- **Purpose:** fix a 100 mm robot wheel to a gearmotor's shaft, true and without slip, yet removable with hex keys.
- **Datum:** end face of the gearbox's 12 mm boss, on the shaft's axis; distances run outward.
- **Shaft:** 6 mm, tip at 15.5 mm with a 0.6 mm chamfer. A flat, 5.5 mm over, runs back 12 mm from the tip.
- **Wheel:** inner face at 27.5 mm, flat over 57.7 mm across, with a 28 mm bore. M4 bolts on a 48 mm circle, at 60° steps. Three hold the hub; the other three positions hold sunk M4 cap heads that a 3 mm key should reach.
- **Load:** up to 38 N across the shaft at 55 mm, always upward while the shaft turns; 0.55 N m at a stall.
- **Clearance:** 2 mm to the gearbox boss, and 18 mm to the floor, which is 50 mm below the axis.
- Dry indoor use, with frequent wheel changes. 4,000 a year.

The hub must bridge 12 mm from the shaft's tip to the wheel, and run true. It is round apart from its holes, so I turn it from 6061 bar.

- **Bore:** 6 H7, 13 mm deep. Its floor stops on the shaft's tip, which sets the wheel's position and leaves 2.5 mm to the gearbox. The last 0.5 mm stays unreamed at 5.8 mm, where the shaft's chamfer lies. A 3.5 mm hole through the floor lets a drift push out a stuck shaft.
- **Grip:** two M4 cross holes, 9 mm from the end. One screw bears on the flat; the other, 120° round, helps press the shaft against the far wall. The 24 mm boss gives each 9 mm of thread.
- **Flange:** 57 × 5 mm, so 21.5 mm stays clear of the floor. Six 4.4 mm holes take the three bolts and let a key through to the sunk heads.
- **Spigot:** 27.8 mm across and 3 mm long, to centre the wheel.

The model, in CadQuery:

```python
"""Hub. The face that bears on the wheel is z = 0. The bore is 6 H7, for the gearmotor's shaft, and its floor stops on the shaft's tip."""

import cadquery as cq

BRACKET_AT = 120  # along the axle, from the robot's centre line to the outer face of the bracket that holds the gearmotor
WHEEL_AT = 169  # from the same centre line to the wheel's middle
M4_HOLE = 4.4
BRACKET_T = 2
BOSS_L = 6
SHAFT_D = 6
SHAFT_L = 15.5
WHEEL_W = 35
WHEEL_BORE = 28
BOLT_PCD = 48
HUB_D, HUB_L, FLANGE_D, FLANGE_T, HUB_CHAMFER = 24, 20, 57, 5, 0.5
FLANGE_HOLES, FLANGE_HOLE_ANGLE = 6, 30  # from the clamp screw
SPIGOT_D, SPIGOT_L = WHEEL_BORE - 0.2, 3
CLAMP_AT, CLAMP_D = 9, 4  # the tapped cross holes, from the hub's end
SET_ANGLE = 120  # from the clamp screw, so that both screws press the shaft against the bore's far wall
PILOT_D, PILOT_L, KNOCK_OUT_D = 5.8, 0.5, 3.5  # the bore's unreamed end, and the hole through its floor
GEARBOX_AT = BRACKET_AT - BRACKET_T
BORE_DEPTH = GEARBOX_AT + BOSS_L + SHAFT_L - (WHEEL_AT - WHEEL_W / 2 - FLANGE_T - HUB_L)

end = -FLANGE_T - HUB_L
floor = end + BORE_DEPTH
hub = (
    cq.Workplane("XZ")
    .polyline([
        (SHAFT_D / 2, end), (HUB_D / 2, end), (HUB_D / 2, -FLANGE_T), (FLANGE_D / 2, -FLANGE_T),
        (FLANGE_D / 2, 0), (SPIGOT_D / 2, 0), (SPIGOT_D / 2, SPIGOT_L), (KNOCK_OUT_D / 2, SPIGOT_L), (KNOCK_OUT_D / 2, floor),
        (PILOT_D / 2, floor), (PILOT_D / 2, floor - PILOT_L), (SHAFT_D / 2, floor - PILOT_L),
    ])
    .close()
    .revolve(360, (0, 0, 0), (0, 1, 0))
    .edges("<Z or >Z").chamfer(HUB_CHAMFER)
    .edges(cq.selectors.RadiusNthSelector(-1)).chamfer(HUB_CHAMFER)
    .copyWorkplane(cq.Workplane("XY"))
    .polarArray(BOLT_PCD / 2, FLANGE_HOLE_ANGLE, 360, FLANGE_HOLES)
    .hole(M4_HOLE)
)
cross_hole = cq.Workplane("YZ", origin=(0, 0, end + CLAMP_AT)).circle(CLAMP_D / 2).extrude(HUB_D)
for angle in (0, SET_ANGLE):
    hub = hub.cut(cross_hole.rotate((0, 0, 0), (0, 0, 1), angle))

result = hub
```
